A drone motor sits on a plate on top of its tube. The plate rests on two tube clamps, and underneath the tube those clamps have nothing to join them yet. Design the piece that does it.

With the motor's axis as centre, the clamps are 17 mm to either side along the tube. Each has two M3 bolts, 12 mm to either side of the tube's axis, whose nuts will bear on your piece. The clamps' flat undersides are 10.5 mm below the tube's axis. The motor lifts with 14 N and twists with 0.21 N m at most. It hangs in the propeller's wash at the far end of an arm, so weight matters more here than anywhere else. There are eight motors on a machine and we build 150 machines: 1,200 a year.

The loads are small. What the clamps need is a flat seat for four nuts and a tie that keeps them parallel on the tube. A laser-cut plate of 1.52 mm aluminium does both, and 6061-T6 doesn't creep under the nuts.

It measures 43 × 34 mm with 4.5 mm corners. The four 3.4 mm holes lie on 34 × 24 mm, with at least 2.8 mm of metal to the edge. Nothing loads the middle, so a 26 × 22 mm window is cut out of it. That saves 2.3 g a plate, or 18 g a machine, all of it at the arm tips.

What remains is a closed frame, 8.5 mm wide at the ends and 6 mm along the sides. Being closed, it resists the clamps skewing against each other better than two loose straps would.

CAD program (CadQuery, mm):

```python
"""Lower motor plate. Ties a motor's two clamps together under the tube."""

import cadquery as cq

PLATE = 1.52
M3_CUT = 3.4
WINDOW_R = 3.5
MOTOR_CLAMP = 17
CLAMP_BOLT = 12
BOLT_EDGE = 4.5
MOTOR_PLATE, MOTOR_PLATE_WINDOW = (43, 34), (26, 22)

window = (
    cq.Workplane("XY")
    .rect(*MOTOR_PLATE_WINDOW)
    .extrude(PLATE)
    .edges("|Z")
    .fillet(WINDOW_R)
)

plate = (
    cq.Workplane("XY")
    .rect(*MOTOR_PLATE)
    .extrude(PLATE)
    .edges("|Z")
    .fillet(BOLT_EDGE)
    .cut(window)
    .faces(">Z")
    .workplane(origin=(0, 0, PLATE))
    .rarray(2 * MOTOR_CLAMP, 2 * CLAMP_BOLT, 2, 2)
    .hole(M3_CUT)
)

result = plate
```
